- The hub joins a driven shaft to a bought barrow wheel on a sewer rover.
- Datum: the hub's inner end, which presses on a seal sleeve 34 mm across.
- Shaft: 19.97 mm, ending at 26 mm, with a 6 x 6 x 22 key that stands 2.5 mm proud and ends flush with the shaft.
- A washer presses on the hub's outer end at 27 mm.
- Wheel: a 4 mm steel disc with its inner face at 12 mm, a 32 mm centre hole, and four 9 mm holes on a 70 mm circle for M8 x 12 screws put in from outside.
- Loads: 50 N m peak; 182 N wheel load and 182 N sideways at the ground, 200 mm from the axis.
- Splashed with sewage; wheels come off for repair.
- Four a year.

Wheel screws go in and out of this hub for years, so it is steel C45 with threads cut straight into it, zinc plated against the wet.

A 90 mm flange, 9 thick, takes the four M8 threads on their 70 mm circle; the screws reach 8 mm into it. A 31.8 mm pilot centres the wheel, so the screws only clamp. Bore, wheel face and pilot are turned in one chucking, which keeps the wheel true to the shaft.

The keyway is broached right through the 27 mm length. At 50 N m the key pushes with 50 / 0.01 = 5 kN on 2.5 × 22 mm, which is 91 MPa and modest for C45. Above the keyway the pilot still has 3.1 mm of wall.

The model, in build123d:

```python
"""Front hub."""

from build123d import *

WHEEL_PCD = 70
BEARING_BORE = 20
KEY_W = 6
KEY_HUB = 2.8
HUB_L, HUB_BOSS_D, HUB_FLANGE_D, HUB_FLANGE_T, HUB_PILOT_D, HUB_PILOT_L = 27, 40, 90, 9, 32, 15


def outline(points, plane=Plane.XY):
    """A polygon on a plane; a third number rounds that corner."""
    with BuildSketch(plane) as shape:
        Polygon(*[p[:2] for p in points], align=None)
        for x, y, radius in (p for p in points if len(p) == 3):
            fillet(shape.vertices().sort_by_distance((x, y, 0))[0], radius)
    return shape.sketch


def turned(*points):
    """Half section (radius, z) of a round piece."""
    return outline(points, Plane.XZ)


def keyed_bore(length):
    with BuildPart() as bore:
        r = BEARING_BORE / 2
        revolve(turned((0, 0), (r + 0.5, 0), (r, 0.5), (r, length - 0.5), (r + 0.5, length), (0, length)), Axis.Z)
        Box(r + KEY_HUB, KEY_W, length, align=(Align.MIN, Align.CENTER, Align.MIN))
    return bore.part


HUB_SEAT = HUB_L - HUB_PILOT_L
HUB_INNER_SKIN = [(HUB_BOSS_D / 2 - 0.5, 0), (HUB_BOSS_D / 2, 0.5), (HUB_BOSS_D / 2, HUB_SEAT - HUB_FLANGE_T), (HUB_FLANGE_D / 2 - 0.5, HUB_SEAT - HUB_FLANGE_T), (HUB_FLANGE_D / 2, HUB_SEAT - HUB_FLANGE_T + 0.5)]
HUB_OUTER_SKIN = [(HUB_FLANGE_D / 2, HUB_SEAT - 0.5), (HUB_FLANGE_D / 2 - 0.5, HUB_SEAT), (HUB_PILOT_D / 2 - 0.1, HUB_SEAT), (HUB_PILOT_D / 2 - 0.1, HUB_L - 1), (HUB_PILOT_D / 2 - 1.1, HUB_L)]

with BuildPart() as hub:
    revolve(turned((0, 0), *HUB_INNER_SKIN, *HUB_OUTER_SKIN, (0, HUB_L)), Axis.Z)
    add(keyed_bore(HUB_L), mode=Mode.SUBTRACT)
    with PolarLocations(WHEEL_PCD / 2, 4, 45):
        Hole(4)  # M8

result = hub.part
```
